At its upper right corner, a robot's formed rear panel must be held at a fixed distance from the steel frame by an M5 screw put in from outside. The frame's flat face has an M5 thread there. Along the screw's axis, the panel's inner face lies 39 mm behind the frame, turned about 17 degrees in plan and leaning about 12 degrees, and the panel has an 11 mm hole on the axis. The screw is 40 mm long with a 9.5 mm head, which should end up below the surface. Panel and frame may disagree by 0.7 mm sideways. People will lean on this corner, and 100 are needed yearly.

A 3 mm panel would bend if the screw pulled it across a 39 mm gap, so a solid post carries the clamping force from the screw's head to the frame. The panel is bonded to the post and takes none of it.

The post is 18 mm round. One end is square to the frame; the other follows the panel's double slant, less 0.2 mm for adhesive. That slanted end makes it a job for printing. ABS bonds well to a formed plastic panel, and the post stands on its flat foot to print.

The screw's hole is 6.6 mm, which allows 0.8 mm of error each way. An 11 mm counterbore gives the head a flat seat 31 mm from the frame. That sinks it below the surface and leaves 9 mm of the 40 mm screw for the frame. Round the 9.5 mm head the counterbore leaves 0.75 mm each way, which sets the limit and still covers the 0.7 mm.

The model, in CadQuery:

```python
"""Right rear boss, drawn in its place on the robot: x to the right, y forward, z up from the floor under the drive axle.
The frame's face is at y = -378, and the screw's axis at x = 220, z = 321."""

import math
import cadquery as cq

UP = cq.Vector(0, 0, 1)
SHEET_T = 3
CLEAR = {3: 3.4, 4: 4.5, 5: 5.5, 6: 6.6, 8: 9.0}
GLUE = 0.2  # bond line


def symmetric(half):
    return [*half, *((-p[0], *p[1:]) for p in half[::-1] if p[0])]


WALL = 3  # of the formed and printed covers
HULL = [(60, 194, -428, 234, -408, 238, 232, 246, 170, 293),
        (150, 203, -438, 253, -417, 259, 258, 250, 178, 301),
        (235, 205, -441, 261, -419, 276, 272, 246, 180, 304),
        (300, 194, -433, 254, -413, 267, 263, 220, 174, 292),
        (370, 176, -421, 241, -404, 249, 248, 182, 164, 266),
        (440, 162, -405, 231, -392, 240, 241, 148, 156, 236),
        (560, 138, -375, 216, -366, 228, 229, 95, 140, 185)]
HULL_LEVELS = range(60, 561, 50)
WAIST_Y = -140
PLAN_RADII = (60, 22, 400, 55, 80)
END_DEPTH = 150  # more than the post's length: its blank and its holes are drawn this long
SCREW_WELL_D = 11
REAR_SCREW = (220, 321)


def blend(rows, t):
    """The row at t on smooth curves through the given rows."""
    k = max(i for i in range(len(rows) - 1) if rows[i][0] <= t or i == 0)
    rates = [[(q - p) / (b[0] - a[0]) for p, q in zip(a, b)] for a, b in zip(rows, rows[1:])]
    slopes = [rates[0], *([(p + q) / 2 for p, q in zip(a, b)] for a, b in zip(rates, rates[1:])), rates[-1]]
    h = rows[k + 1][0] - rows[k][0]
    s = (t - rows[k][0]) / h
    return [(1 + 2 * s) * (1 - s) ** 2 * a + s * (1 - s) ** 2 * h * p + s * s * (3 - 2 * s) * b + s * s * (s - 1) * h * q
            for a, b, p, q in zip(rows[k], rows[k + 1], slopes[k], slopes[k + 1])]


def plan_corners(z):
    _, rear_x, rear_y, hip_x, hip_y, waist_x, front_x, front_y, nose_x, nose_y = blend(HULL, z)
    return [cq.Vector(x, y, z) for x, y in symmetric([(rear_x, rear_y), (hip_x, hip_y), (waist_x, WAIST_Y), (front_x, front_y), (nose_x, nose_y)])]


def plan(z, inset):
    """The body's outline at z, inset square to its leaning faces."""
    low, high, sides = plan_corners(z), plan_corners(z + 1), []
    for a, b, c, d in zip(low, low[1:] + low[:1], high, high[1:] + high[:1]):
        out = (b - a).normalized().cross(UP)
        sides.append((out, out.dot(a) - inset * math.hypot(1, (c + d - a - b).dot(out) / 2)))
    arcs = []
    for (a, u), (b, v), radius in zip(sides[-1:] + sides, sides, PLAN_RADII + PLAN_RADII[::-1]):
        r = radius - inset
        centre = (b * (u - r) - a * (v - r)).cross(UP) * (1 / a.cross(b).z) + UP * z
        arcs.append((centre + a * r, centre + (a + b).normalized() * r, centre + b * r))
    return cq.Wire.assembleEdges([e for p, q in zip(arcs, arcs[1:] + arcs[:1])
                                  for e in (cq.Edge.makeThreePointArc(*p), cq.Edge.makeLine(p[2], q[0]))])


def hull(inset=0):
    return cq.Workplane(obj=cq.Solid.makeLoft([plan(z, inset) for z in HULL_LEVELS]))


REAR_WALL_Y = -375
REAR_FACE_Y = REAR_WALL_Y - SHEET_T
BOSS_D = 18
REAR_HEAD_Y = -409


def rod(d, y):
    """A cylinder on the screw's axis, from y towards the rear."""
    x, z = REAR_SCREW
    return cq.Workplane("XZ", origin=(x, y, z)).circle(d / 2).extrude(END_DEPTH)


def make_right_rear_boss():
    """From the frame out to the shell, with a wide hole and the seat of an M5 screw that shows in its well."""
    return (
        rod(BOSS_D, REAR_FACE_Y)
        .intersect(hull(WALL + GLUE), clean=False)
        .cut(rod(CLEAR[6], REAR_FACE_Y))
        .cut(rod(SCREW_WELL_D, REAR_HEAD_Y))
    )


result = make_right_rear_boss()
```
